A depth sensor on the front of a shop robot watches the floor ahead. It needs a housing that stands out of the front cover.

- Cover: 3 mm ABS that leans back about 8.5 degrees and is crowned to 1,400 mm radius. An opening can be cut to suit. The housing's middle lies 628 mm above the floor, and 9 mm to the robot's right of the cover's middle.
- Sensor: 76 × 16 × 8 mm, with two 2.2 mm self-tapping screws 66 mm apart. Its oval lens, 29 × 12 mm, stands 9.5 mm proud and 15 mm to one side of the middle.
- View: 45 degrees downward and forward, set by the housing without adjustment.
- The housing may stand out 43 mm at most, or it becomes the robot's foremost point. It is seen by shoppers and gets knocked by bags.
- The sensor is fitted and replaced from inside.
- One per robot, 150 a year.

The aim comes from two surfaces: a face at 45 degrees that carries the sensor, and a flange that follows the cover's inside. The housing goes in from behind until its 2 mm flange, which laps the opening by nearly 5 mm, lies on the cover and is bonded. The lean and the crown are then taken up in the flange.

Such a shape, with a flange wider than the hole, bosses at 45 degrees and only 150 a year, suits nylon powder printing. It needs neither tool nor draft.

The box is 138 × 64 mm and stands out 30 mm, with 2.5 mm walls. Two 7.5 mm bosses and the wall hold the sensor 10 mm back, so the 9.5 mm lens ends 0.5 mm inside its 30 × 13 mm window. The screws' pilot holes stop 1.2 mm short of the outside. The edges in front are rounded to 5.5 mm, and the piece is painted. The front has a pinhole, and the slanted face a small port.

The model, in build123d:

```python
"""Body pod.

The origin lies on the cover's outer face, at the housing's middle. The robot's front faces -y, its left +x, and z points up.
"""

import functools
import math
from build123d import *

X = Vector(1, 0, 0)
FRONT = -1
FAR = 600  # a cut that runs out of the piece


def grid(dx, dy, x=0, y=0):
    """The corners of a dx by dy rectangle about x, y; two points if one size is 0."""
    return sorted({(x + i * dx / 2, y + j * dy / 2) for i in (-1, 1) for j in (-1, 1)})


HEIGHT = 2000
WALL = 3
SKIRT = ((20, 257, -295, 304, 64, 92), (90, 266, -304, 314, 60, 95), (170, 267, -306, 316, 58, 95), (260, 265, -303, 312, 56, 93))
BODY = ((260, 262, -303, 311, 55, 92), (480, 250, -282, 294, 51, 80), (680, 230, -254, 266, 47, 67), (1010, 182, -190, 204, 42, 48))
FRONT_CROWN, REAR_CROWN, SIDE_CROWN = 1400, 1150, 4000


def row_at(rows, z):
    """A row's sizes at any height, on the smooth curve through all rows."""
    weights = [math.prod((z - b[0]) / (a[0] - b[0]) for b in rows if b is not a) for a in rows]
    return [sum(w * row[i] for w, row in zip(weights, rows)) for i in range(1, 6)]


def skin_y(rows, end, z, x=0):
    """Where the crowned front or rear face lies."""
    crown = FRONT_CROWN if end == FRONT else REAR_CROWN
    return row_at(rows, z)[1 if end == FRONT else 2] - end * (crown - math.sqrt(crown**2 - x**2))


SKIRT_DRAFT = 1.1  # degrees, for the robot's skirt only; this cover has none
POD_LAP = 5
FLANGE_T = 2
BOND, BEAD = 0.1, 0.2  # bond lines: of pieces that are laid on, and round those that are let in
BODY_POD = (138, 64, 30, 14, 22, 16)
POD_R, POD_WALL, POD_WINDOW = 5.5, 2.5, (30, 13)
POD_PINHOLE, POD_PORT = (2.5, [(-10, 6)]), (4, [(42, 0)])  # in a body pod's face, and beside its window
BODY_POD_X = 9
FRONT_POD_Z = 628
TOF_HOLES = grid(66, 0)
TOF_LENS_X = 15
TOF_BOSS = 7.5


def plan(rows, z, inset=0):
    """The outline seen from above at height z: four crowned sides and four corner radii."""
    half, front, rear, front_r, rear_r = row_at(rows, z)
    flanks = [(half, SIDE_CROWN, side + draft) for side in (0, 180) for draft in ((-SKIRT_DRAFT, SKIRT_DRAFT) if rows == SKIRT else (0,))]
    with BuildSketch() as outline:
        for reach, crown, angle in ((rear, REAR_CROWN, 90), (-front, FRONT_CROWN, 270), *flanks):
            with Locations(Rot(0, 0, angle + 180) * Pos(crown - reach, 0)):
                Circle(crown - inset, mode=Mode.ADD if angle == 90 else Mode.INTERSECT)
        fillet(outline.vertices().sort_by(Axis.Y)[:2], front_r - inset)
        fillet(outline.vertices().sort_by(Axis.Y)[-2:], rear_r - inset)
    return outline.sketch


@functools.cache
def skin(rows, inset=0):
    z0, z1 = rows[0][0], rows[-1][0]
    with BuildPart() as solid:
        loft([Pos(0, 0, z) * plan(rows, z, inset) for z in (z0 + (z1 - z0) * k / 5 for k in range(6))])
    return solid.part


def zone(x0=-FAR, x1=FAR, y0=-FAR, y1=FAR, z0=0, z1=HEIGHT):
    return Solid.make_box(x1 - x0, y1 - y0, z1 - z0, Plane((x0, y0, z0)))


def window(w, h, r, x=0, y=0):
    with BuildSketch() as outline:
        with Locations((x, y)):
            RectangleRounded(w, h, r)
    return outline.sketch


def discs(d, points):
    with BuildSketch() as outline:
        with Locations(*points):
            Circle(d / 2)
    return outline.sketch


def pod_opening(pod, x, z, gap=BEAD):
    return window(pod[0] + 2 * gap, pod[1] + 2 * gap, POD_R + gap, x, z)


def pod_face(pod, depth=0):
    """The pod's slanted underside, or a plane behind it; its normal points out and down."""
    _, h, out, _, slant, _ = pod
    return Plane((0, slant / 2 - out, (slant - h) / 2), x_dir=X, z_dir=(0, -1, -1)).offset(-depth)


def pod_shell(pod):
    w, h, out, chamfer_size, slant, root = pod
    with BuildPart() as shell:
        with BuildSketch(Plane.YZ):
            Polygon((root, -h / 2), (root, h / 2), (chamfer_size - out, h / 2), (-out, h / 2 - chamfer_size),
                    (-out, slant - h / 2), (slant - out, -h / 2), align=None)
        extrude(amount=w / 2, both=True)
        fillet([e for e in shell.edges() if e.center().Y < root - 1], POD_R)
        offset(amount=-POD_WALL, openings=shell.faces().sort_by(Axis.Y)[-1])
        extrude(pod_face(pod, POD_WALL) * discs(6, TOF_HOLES), -TOF_BOSS)
        extrude(pod_face(pod, 1.2) * discs(1.7, TOF_HOLES), -2 * TOF_BOSS, mode=Mode.SUBTRACT)
        with BuildSketch(pod_face(pod)):
            with Locations((TOF_LENS_X, 0)):
                SlotOverall(*POD_WINDOW)
        extrude(amount=-POD_WALL, mode=Mode.SUBTRACT)
    return shell.part


BODY_POD_PLACE = Pos(-BODY_POD_X, skin_y(BODY, FRONT, FRONT_POD_Z), FRONT_POD_Z)


def pod_flange(pod, place, cover, **limits):
    """A pod goes in from behind, until this flange lies on the cover's inner face and sets its aim."""
    rim = pod_opening(pod, 0, 0, POD_LAP) - pod_opening(pod, 0, 0, -POD_WALL / 2)
    with BuildPart() as flange:
        extrude(place * (Plane.XZ * rim), 2 * pod[5], both=True)
        add(zone(**limits), mode=Mode.INTERSECT)
        add(cover(WALL + BOND), mode=Mode.INTERSECT)
        add(cover(WALL + BOND + FLANGE_T), mode=Mode.SUBTRACT)
    return place.inverse() * flange.part


def body_pod(place, cover, **limits):
    with BuildPart() as pod:
        add(pod_shell(BODY_POD))
        add(pod_flange(BODY_POD, place, cover, **limits))
        extrude(Plane.XZ.offset(BODY_POD[2]) * discs(*POD_PINHOLE), -POD_WALL, mode=Mode.SUBTRACT)
        extrude(pod_face(BODY_POD) * discs(*POD_PORT), -POD_WALL, mode=Mode.SUBTRACT)
    return pod.part


result = body_pod(BODY_POD_PLACE, functools.partial(skin, BODY))
```
